- One of two seats that hold a tubular handle on a grill's cupboard door.
- Datum: a point on the door's outer face, 83 mm from the handle's middle. +y points away from the middle, z out from the door.
- The handle tube is 13 mm across and 147.6 mm long, with its axis at z = 36. Its end comes to y = -9.2 and must be held captive.
- The door is 0.8 mm sheet with one 4.8 mm hole at y = 7.5, reached from inside. The screw is 4.2 × 9.5 mm.
- Two magnets hold the door shut. Opening it pulls about 32 N outward on each seat.
- Gripped by hand, outdoors, in plain sight.
- 40,000 a year.

At 40,000 a year, a chromed zinc die casting gives the visible shape, the socket and the screw hole in one piece.

The seat tapers from a 22 × 30 mm foot to a smaller head 45 mm high. The tube enters a 13.3 mm socket that ends at y = -9, so it has 0.2 mm of play at each end and is trapped once both seats are on the door. A side slide in the die forms the socket.

The body is cored from the door's side to walls of about 2.2 mm, which avoids a thick lump of zinc. A 7 mm wide rib is left in the hollow for the screw. Its tapered hole is 11 mm deep, and the screw forms its own thread there.

If the seat pried about its far edge, 32 N at the tube would pull the screw with 32 × 27 / 7.5 = 115 N, so one screw is enough.

CAD program (FreeCAD, mm):

```python
"""Door handle seat."""

from math import radians, tan
import FreeCAD as App
import Part
from FreeCAD import Vector

PLAY = 0.3  # of stamped and cast fits
HANDLE_OUT = 36
HANDLE_D = 13
SEAT_W, SEAT_H, SOCKET, SEAT_SCREW = 22, 30, 6, 7.5
UP = Vector(0, 0, 1)


def rounded(w, h, r, place=(0, 0, 0)):
    """A rectangle with round corners, centred on place."""
    x, y = w / 2 - r, h / 2 - r
    arcs = [
        Part.makeCircle(r, Vector(*place) + Vector(cx, cy, 0), UP, angle, angle + 90)
        for cx, cy, angle in [(x, y, 0), (-x, y, 90), (-x, -y, 180), (x, -y, 270)]
    ]
    edges = []
    for arc, following in zip(arcs, arcs[1:] + arcs[:1]):
        edges += [arc, Part.makeLine(arc.Vertexes[-1].Point, following.Vertexes[0].Point)]
    return Part.Wire(edges)


def post(by, z):
    """The outline round the screw's post, grown by the draft at height z."""
    low, end = SEAT_SCREW - 3.5, SEAT_H
    x, r = 7 / 2 + by, 3 + by
    y = low - by + r
    left = Part.makeCircle(r, Vector(r - x, y, z), UP, 180, 270)
    right = Part.makeCircle(r, Vector(x - r, y, z), UP, 270, 360)
    front = Part.makeLine(left.Vertexes[-1].Point, right.Vertexes[0].Point)
    back = Part.makePolygon(
        [
            right.Vertexes[-1].Point,
            Vector(x, end + by, z),
            Vector(-x, end + by, z),
            left.Vertexes[0].Point,
        ]
    )
    return Part.Wire([left, front, right] + back.Edges)


def make_door_seat():
    """Stands on the door; the tube leaves toward -y."""
    high, nose, wall = HANDLE_OUT + 9, 13, 2.2
    head = (nose - SEAT_H) / 2 + 0.8

    # cored from the door's side
    hollow = Part.makeLoft(
        [
            rounded(SEAT_W - 2 * wall, SEAT_H - 2 * wall, 1.5),
            rounded(17.5 - 2 * wall, nose + 0.6 - 2 * wall, 1.5, (0, head + 0.3, high - wall)),
        ],
        True,
        False,
    )
    floor, ledge = SOCKET + 1.5 - SEAT_H / 2, HANDLE_OUT - HANDLE_D / 2 - wall
    profile = [(-SEAT_H, ledge), (floor, ledge), (floor + 0.5, high), (-SEAT_H, high)]
    socket_block = Part.Face(
        Part.makePolygon([Vector(-SEAT_W, y, z) for y, z in profile + profile[:1]])
    ).extrude(Vector(2 * SEAT_W, 0, 0))
    corner = Vector(0, floor, ledge)
    edge = min(socket_block.Edges, key=lambda e: e.CenterOfMass.distanceToPoint(corner))
    socket_block = socket_block.makeFillet(1, [edge])
    screw_post = Part.makeLoft([post(0, 0), post(high * tan(radians(1)), high)], True, True)
    hollow = hollow.cut(socket_block).cut(screw_post)

    seat = Part.makeLoft(
        [rounded(SEAT_W, SEAT_H, 3), rounded(17.5, nose, 3, (0, head, high))], True, False
    )
    top = max(seat.Faces, key=lambda f: f.CenterOfMass.z)
    seat = seat.makeFillet(2, top.Edges).cut(hollow)
    socket = Part.makeCylinder(
        (HANDLE_D + PLAY) / 2,
        SOCKET + 1,
        Vector(0, SOCKET - SEAT_H / 2, HANDLE_OUT),
        Vector(0, -1, 0),
    )
    # the screw forms its thread
    screw = Part.makeCone(1.85, 1.6, 11, Vector(0, SEAT_SCREW, 0), UP)
    return seat.cut(socket).cut(screw)


result = make_door_seat()
Part.show(result)
```
